This hollow shaft turns a 19.05 mm sounding rod that passes through it. Heights are in mm from the top of the carriage's frame.

- Four 40 × 68 × 15 bearings, fitted from below, fill -4 to 26 and 38 to 68.
- Seal lips run on 40 mm at about -10 and on 45 mm at about 74.
- A keyed chain sprocket, bore 40, fills -46 to -17. The chain pulls 3.9 kN at -41.5.
- A dust cap, bore 39.95, is pressed on from above at 81 to 89.
- Three 12.7 mm balls, 120° apart at 146, drive the rod from a centre radius of 13.7. They mustn't fall in when the rod is out.
- A sleeve, bore 38, slides 13 mm down round the balls. Its 4 mm pin, 3 mm deep, sits at 159 before it slides, midway between two balls, and keeps it from turning.
- A cap with a 5 mm cross pin at 173 ends the shaft at 181.
- Torque 210 N m; rod pull 1.5 kN.
- 100 a year.

Everything is coaxial, so it is turned from one bar of 42CrMo4, hardened and ground outside. The bore is 19.5 mm, just over the rod.

Each ball pushes its hole's wall with 210 / 3 / 0.0137 = 5.1 kN, which is why it is hardened. The holes are 12.9 mm and narrow to 11.5 mm near the bore, which keeps the balls in.

A 45 mm collar stops the bearings and carries the upper seal. Bearing seats are 40.01 mm, but below them the shaft is 39.96 mm, so bearings slide freely past the sprocket's seat and are pressed only from -4 upward. Three circlip grooves hold bearings and sprocket. At the uppermost, the chain bends the shaft with 144 N m: 30 MPa.

Above the cap's seat the shaft drops to 37.9 mm to guide the sleeve. A slot 19 mm long and 3.5 mm deep takes the sleeve's pin over its travel.

A 20 mm key sees 10,500 / (20 × 4.1) = 128 MPa in its seat, whose walls are only 4.1 mm high because the shaft is round.

The part in CadQuery (millimetres):

```python
"""Spindle."""

import math
import cadquery as cq

K6 = 0.01
B6008 = (40, 68, 15)
SPINDLE_JOURNAL = B6008[0] + K6
TOOTH_W = 9.1
SPINDLE_D, SPINDLE_BORE, SPINDLE_Z = 40, 19.5, (-54, 181)
SPINDLE_LEAD, COLLAR_D, COLLAR_Z, CAP_SEAT_TOP, NOSE_D = 39.96, 45, (68, 81), 88, 37.9
CHAIN_Z = -41.5
CHUCK_HUB_TOP = -17
CIRCLIP_40 = (37.5, 1.75, 6)
SPINDLE_CLIPS = (CHAIN_Z - TOOTH_W / 2 - 1.75, CHUCK_HUB_TOP, -5.75)
DUST_CAP_Z = (62, 89)
SLEEVE_Z = (102, 166)
CAP_PIN_Z = 173
SLEEVE_TRAVEL = SLEEVE_Z[0] - DUST_CAP_Z[1]
BALL_Z = 146
BALL_ANGLES = (90, 210, 330)
SLEEVE_PIN_Z, SLEEVE_PIN_ANGLE, PIN_SLOT = 159, 150, (4.4, 3.5, 19)  # the sleeve's pin runs in a slot of the spindle (width, depth, length), and keeps the sleeve from turning


def drill(d, z, depth):
    """A flat-ended hole into the nose from +x."""
    return cq.Workplane("YZ", origin=(NOSE_D / 2 - depth, 0, z)).circle(d / 2).extrude(depth)


def blind(d, z, depth):
    """A hole into the nose from +x that ends in the drill's point."""
    bottom = NOSE_D / 2 - depth
    tip = bottom - d / 2 / math.tan(math.radians(59))
    return (
        cq.Workplane("XZ", origin=(0, 0, z))
        .polyline([(tip, 0), (NOSE_D / 2, 0), (NOSE_D / 2, d / 2), (bottom, d / 2)])
        .close()
        .revolve(360, (0, 0), (1, 0))
    )


def around(tool, angle):
    """The tool turned about the spindle's axis."""
    return tool.rotate((0, 0, 0), (0, 0, 1), angle)


def broken(profile, size=0.5):
    """An anticlockwise (radius, z) profile with its square outside corners chamfered; a third number is that corner's own chamfer."""
    out = []
    for a, p, b in zip([profile[-1], *profile], profile, [*profile[1:], profile[0]]):
        u = cq.Vector(p[0] - a[0], p[1] - a[1]).normalized()
        v = cq.Vector(b[0] - p[0], b[1] - p[1]).normalized()
        c = p[2] if len(p) > 2 else size
        if c and p[0] and u.cross(v).z > 0.99:
            out += [(p[0] - c * u.x, p[1] - c * u.y), (p[0] + c * v.x, p[1] + c * v.y)]
        else:
            out.append((p[0], p[1]))
    return out


KEYS = {40: (12, 8, 5, 3.3)}  # DIN 6885: width, height, depth in shaft and in hub
KEY_CORNER = 3.3  # keys of form B bear over their whole length


def key_seat(shaft, z, length):
    """A keyway toward +x in a shaft along z."""
    return (
        cq.Workplane("YZ", origin=(shaft / 2 - KEYS[shaft][2], 0, z))
        .rect(KEYS[shaft][0], length + 2 * KEY_CORNER)
        .extrude(shaft / 2)
        .edges("|X")
        .fillet(KEY_CORNER)
    )


SPINDLE = broken([(SPINDLE_BORE / 2, SPINDLE_Z[0], 1), (SPINDLE_LEAD / 2, SPINDLE_Z[0], 1),
                  *[q for z, d in zip(SPINDLE_CLIPS, (SPINDLE_LEAD, SPINDLE_LEAD, SPINDLE_JOURNAL))
                    for q in ((SPINDLE_LEAD / 2, z - 0.05, 0), (CIRCLIP_40[0] / 2, z - 0.05), (CIRCLIP_40[0] / 2, z + 1.8), (d / 2, z + 1.8, 0))],
                  (SPINDLE_JOURNAL / 2, COLLAR_Z[0]), (COLLAR_D / 2, COLLAR_Z[0]), (COLLAR_D / 2, COLLAR_Z[1], 1), (SPINDLE_JOURNAL / 2, COLLAR_Z[1]), (SPINDLE_JOURNAL / 2, CAP_SEAT_TOP),
                  (NOSE_D / 2, CAP_SEAT_TOP), (NOSE_D / 2, SPINDLE_Z[1], 1), (SPINDLE_BORE / 2, SPINDLE_Z[1], 1)])
SPINDLE_KEY, BALL_HOLE, BALL_SEAT, BALL_HOLE_DEPTH, BALL_SEAT_DEPTH, CAP_PIN_HOLE = (-31.5, 20), 12.9, 11.5, 8.7, 13, (5.2, 4.8)

spindle = cq.Workplane("XZ").polyline(SPINDLE).close().revolve(360, (0, 0), (0, 1))
spindle = spindle.cut(key_seat(SPINDLE_D, *SPINDLE_KEY))
for a in BALL_ANGLES:
    spindle = spindle.cut(around(blind(BALL_HOLE, BALL_Z, BALL_HOLE_DEPTH), a))
    spindle = spindle.cut(around(drill(BALL_SEAT, BALL_Z, BALL_SEAT_DEPTH), a))
spindle = spindle.cut(blind(CAP_PIN_HOLE[0], CAP_PIN_Z, CAP_PIN_HOLE[1]))

pin_slot = (
    cq.Workplane("YZ", origin=(NOSE_D / 2 - PIN_SLOT[1], 0, SLEEVE_PIN_Z - SLEEVE_TRAVEL / 2))
    .slot2D(PIN_SLOT[2], PIN_SLOT[0], 90)
    .extrude(PIN_SLOT[1])
)
spindle = spindle.cut(around(pin_slot, SLEEVE_PIN_ANGLE))

result = spindle
```
